The lid of a kitchen slurry canister turns 30 degrees and then lifts off by hand, yet must hold 0.2 bar from below when the drain blocks. This part seals it. The lid's skirt has a groove 6.6 mm high with a floor 163.2 mm in diameter; the wall above the groove is 170.6 mm across and the one below about 167 mm. The canister's smooth plastic bore is 171.8 mm at that height and widens slightly upward. Grease, detergent and hot water reach the part, and it should come off for cleaning. One goes into each of 30,000 canisters a year.

A squeezed ring of this diameter would make the lid hard to turn and lift, so the seal is a lip that only bends. It is compression moulded in nitrile rubber of 60 Shore A, which stands grease.

The base is 6.4 mm high and 162.6 mm inside. It has to be stretched a little to go on, so it grips the groove's floor and can still be pulled off for cleaning.

From the top of the base a lip 1.3 to 1.5 mm thick slopes out and down to 173 mm. The bore bends it inward by some 0.5 mm on each side, enough to touch all round. An open channel between lip and base faces the water, so pressure spreads the lip harder against the bore just when it is needed. The groove's wider upper wall backs the rubber against being pushed out.

The mould parts under the lip's edge, and the undercut is small enough to strip.

The model, in FreeCAD:

```python
"""Lid seal."""

import math

import FreeCAD as App
import Part
from FreeCAD import Vector

LID_GROOVE_R = 81.6
LID_SEAL = [(LID_GROOVE_R - 0.3, 0), (84.8, 0, 0.5), (86.5, -5.4, 0.3), (85.3, -5.8, 0.3), (83.9, -2.2), (83.1, -2.2), (82.9, -6.4), (LID_GROOVE_R - 0.3, -6.4)]


def section(*corners):
    """A closed profile; a third number rounds that corner."""
    points = [Vector(c[0], 0, c[1]) for c in corners]
    bends = []
    for i, c in enumerate(corners):
        p = points[i]
        if len(c) > 2:
            r = c[2]
            u = (points[i - 1] - p).normalize()
            v = (points[(i + 1) % len(points)] - p).normalize()
            half = u.getAngle(v) / 2
            setback = r / math.tan(half)
            middle = (u + v).normalize() * (r / math.sin(half) - r)
            bends.append((p + u * setback, p + middle, p + v * setback))
        else:
            bends.append((p,))
    edges = []
    for i, bend in enumerate(bends):
        edges.append(Part.LineSegment(bends[i - 1][-1], bend[0]).toShape())
        if len(bend) > 1:
            edges.append(Part.Arc(*bend).toShape())
    return Part.Face(Part.Wire(edges))


# drawn free: its lip leans lightly on the canister's bore, and pressure spreads it
seal = section(*LID_SEAL).revolve(Vector(0, 0, 0), Vector(0, 0, 1), 360)

result = seal
Part.show(result)
```
